- Job: stop rinsing water and dust where motor leads pass from a drone's hollow arm corner into its electronics bay.
- Opening: 49.3 mm high and 111.9 mm long, between rough cast faces above and below. One end is a plastic edge (the datum), the other a cast wall.
- Behind it, the flat side of a 50 mm high box tube covers at least the stretch from 16 to 60 mm from the datum.
- Leads: two of 5.5 mm side by side, one of 3 mm below them and, at half of the corners, one of 1.8 mm above, centred 84.4 mm from the datum at mid-height. Their plugs are already fitted.
- Depth available: about 15 mm outward from the tube's side, but only 7.7 mm at the edge of a cast wall 3 mm from the datum.
- The leads shift slightly when the arm folds. No other load.
- Needed: 4,000 a year.

The opening lies between rough cast faces, so a soft wall that is larger than the gap seals better than a fitted plate. I cut it from closed-cell foam, which does not soak up water. Self-adhesive sheet sticks straight to the box tube, and a die cuts outline and hole.

The blank is 115.9 × 53.3 mm, which leaves 2 mm to squeeze on every side. At 8 mm thick it stands by itself across the part of the opening that has no tube behind it. The cast edge near the datum dents it by 0.3 mm, which foam allows.

The hole is a 10.5 × 8 mm slot. The two power leads together are slightly wider, so the foam grips them. Plugs cannot pass so small a hole; the fitter opens the foam to it with a knife and presses the leads in from the side.

The part in FreeCAD (millimetres):

```python
"""Lead seal. A wall of closed-cell foam across an arm socket, stuck on the box tube. The leads are wrapped in butyl tape and pressed in through a knife slit, which is left off. The origin is in the middle of the leads' hole, on the face that sticks to the tube; the datum edge lies at x = -84.4"""

import math
import FreeCAD as App
import Part
from FreeCAD import Vector

ARM_ANGLE = 25
ARM_X, ARM_Y = 216.5, 231  # where the arm's axis leaves the hollow corner, in the aircraft's plan
BOX_H = 50
SEAT_PLAY = 0.15
MILL_STOCK = 0.5
CHEEK_IN = BOX_H / 2 + SEAT_PLAY - MILL_STOCK
EAR_OUT = 27
EAR_BASE = (171, 140)
EAR_WALL = 4
LEAD_SEAL_T, LEAD_SEAL_SQUEEZE, LEAD_HOLE, LEAD_Y = 8, 2, (10.5, 8), 224


def sin(a):
    return math.sin(math.radians(a))


def cos(a):
    return math.cos(math.radians(a))


def oblong(x0, x1, y0, y1):
    return [Vector(x0, y0, 0), Vector(x1, y0, 0), Vector(x1, y1, 0), Vector(x0, y1, 0)]


def on_arm(s, n):
    """A point along and beside the rear left arm, in the aircraft's plan."""
    return ARM_X + s * cos(ARM_ANGLE) - n * sin(ARM_ANGLE), ARM_Y + s * sin(ARM_ANGLE) + n * cos(ARM_ANGLE)


EAR_BACK = on_arm(0, EAR_OUT)[1]
LEAD_SEAL_ENDS = EAR_BASE[1] - 0.4 - LEAD_SEAL_SQUEEZE - LEAD_Y, EAR_BACK - EAR_WALL + LEAD_SEAL_SQUEEZE - LEAD_Y
LEAD_SEAL_OUTLINE = oblong(*LEAD_SEAL_ENDS, -CHEEK_IN - LEAD_SEAL_SQUEEZE, CHEEK_IN + LEAD_SEAL_SQUEEZE)


def slot(length, width):
    r = width / 2
    x = length / 2 - r
    a, b, c, d = oblong(-x, x, -r, r)
    return Part.Wire([
        Part.LineSegment(a, b).toShape(),
        Part.Arc(b, Vector(x + r, 0, 0), c).toShape(),
        Part.LineSegment(c, d).toShape(),
        Part.Arc(d, Vector(-x - r, 0, 0), a).toShape(),
    ])


up = Vector(0, 0, LEAD_SEAL_T)
seal = Part.Face(Part.makePolygon(LEAD_SEAL_OUTLINE + LEAD_SEAL_OUTLINE[:1])).extrude(up)
seal = seal.cut(Part.Face(slot(*LEAD_HOLE)).extrude(up))

result = seal
Part.show(result)
```
